A drone's arm folds sideways by 130 degrees, and this is the half that moves with the arm. With x along the arm from the fold pin, it takes a carbon tube sanded to 39.8 mm outside, starting at x = 40, and turns on a 6 mm pin at y = 34 between two fixed lugs 24.4 mm apart. When open it must bear on a fixed ring face at x = 31, 42.8 mm inside and 52 outside, slotted 33 mm high on the pin's side; a hand nut with an M52 x 3 thread and a 30 degree inner cone comes over it from the tube side and presses it home against 60 N·m of bending. When undone, the nut must slide back 21 mm and stay on this part. A 9 mm cable passes through, and 12,000 a year are wanted.

Bending should go through the ring face and the nut, never through the pin. So the part has a flange 48.4 mm across at x = 31, backed by a 30 degree cone for the nut to pull on. That diameter just passes the nut's thread, which lets the nut slide back over it. The pin hole is drilled to 6.2 mm, so the pin only guides the fold.

I die-cast it in A380, with one slide for the bore and one for the butt face. The lug is 24 mm high, 0.2 mm clear of the fixed lugs on each side, and its arm flares to 32 mm where it joins the flange.

Behind the cone a 44 mm shank is bored to 40 mm over 52 mm, leaving a 0.1 mm glue line round the carbon tube. A 4 mm cross hole at x = 85 takes a spring pin through shank and tube; its proud ends stop the loosened nut. The opening through the flange is over 31 mm wide for the cable.

The part in CadQuery (millimetres):

```python
"""Outer hinge half."""

import math
import cadquery as cq

DRAFT = 1.5
TUBE_D = 40
TUBE_START = 40
OUTER_END = 92
PIN_Y = 34
PIN_HOLE_D = 6.2
LUG_R = 7.5
LUG_IN = 12.2
LUG_PLAY = 0.2
LOCK_FROM = 12.5
BUTT_X = 31
FLANGE_R, SHANK_R, FLANGE_END, FLANGE_CONE, LUG_ARM_Y = 24.2, 22, 36, 30, 16
FLARE_L, FLARE = 12, 4  # the lug's arm widens into the flange
SLEEVE_START = 11
DOWEL_X = 85
SPRING_PIN_D = 4


def barrel(points):
    """A solid of revolution about x, from (x, radius)."""
    return cq.Workplane("XY").polyline(points).close().revolve(360, (0, 0, 0), (1, 0, 0))


def on_cone(r):
    return FLANGE_END + (FLANGE_R - r) / math.tan(math.radians(FLANGE_CONE)), r


def outer_hinge_core():
    return barrel([(BUTT_X, 0), (BUTT_X, LUG_ARM_Y - 0.2), (TUBE_START + 0.5, LUG_ARM_Y + 0.5), (TUBE_START + 0.5, 18.6),
                   (OUTER_END - 1, 19.7), (OUTER_END, 20.7), (OUTER_END, 0)])


def butt_room():
    """What lies before the butt face, beside the arm of the lug."""
    return (
        cq.Workplane("XY")
        .polyline([(BUTT_X, LUG_ARM_Y), (-70, LUG_ARM_Y + 3), (-70, -32), (BUTT_X, -28)])
        .close()
        .extrude(28, both=True)
    )


def outer_hinge_blank():
    high = LUG_IN - LUG_PLAY
    outline = (
        cq.Sketch()
        .push([(0, PIN_Y)])
        .circle(LUG_R)
        .reset()
        .polygon([(1.4, 22), (7, LUG_ARM_Y), (SLEEVE_START - 0.5, LUG_ARM_Y), (SLEEVE_START - 0.5, 27),
                  (7, PIN_Y + 2.5), (1.4, PIN_Y), (1.4, 22)])
        .clean()
    )
    lug = cq.Workplane("XY").placeSketch(outline).extrude(high, taper=DRAFT)
    arm = (
        cq.Workplane("XZ")
        .polyline([(0, high), (BUTT_X - FLARE_L, high), (BUTT_X, high + FLARE),
                   (BUTT_X, -high - FLARE), (BUTT_X - FLARE_L, -high), (0, -high)])
        .close()
        .extrude(-30)
    )
    return (
        barrel([(8, 0), (8, FLANGE_R + 3), (LOCK_FROM - 0.5, FLANGE_R), (BUTT_X, FLANGE_R), (BUTT_X, 0)])
        .intersect(arm)
        .union(lug)
        .union(lug.mirror("XY"))
        .cut(butt_room())
        .union(barrel([(BUTT_X, 0), (BUTT_X, FLANGE_R), on_cone(FLANGE_R), on_cone(SHANK_R), (OUTER_END, SHANK_R), (OUTER_END, 0)]))
        .cut(outer_hinge_core())
    )


# the tube's seat, with the drill's point
tube_bore = barrel([(TUBE_START - 0.3 * TUBE_D, 0), (TUBE_START, TUBE_D / 2), (OUTER_END + 1, TUBE_D / 2), (OUTER_END + 1, 0)])
pin_hole = cq.Workplane("XY").center(0, PIN_Y).circle(PIN_HOLE_D / 2).extrude(LUG_IN + 1, both=True)
dowel_hole = cq.Workplane("XY").center(DOWEL_X, 0).circle(SPRING_PIN_D / 2).extrude(SHANK_R + 1, both=True)

result = outer_hinge_blank().cut(tube_bore).cut(pin_hole).cut(dowel_hole)
```
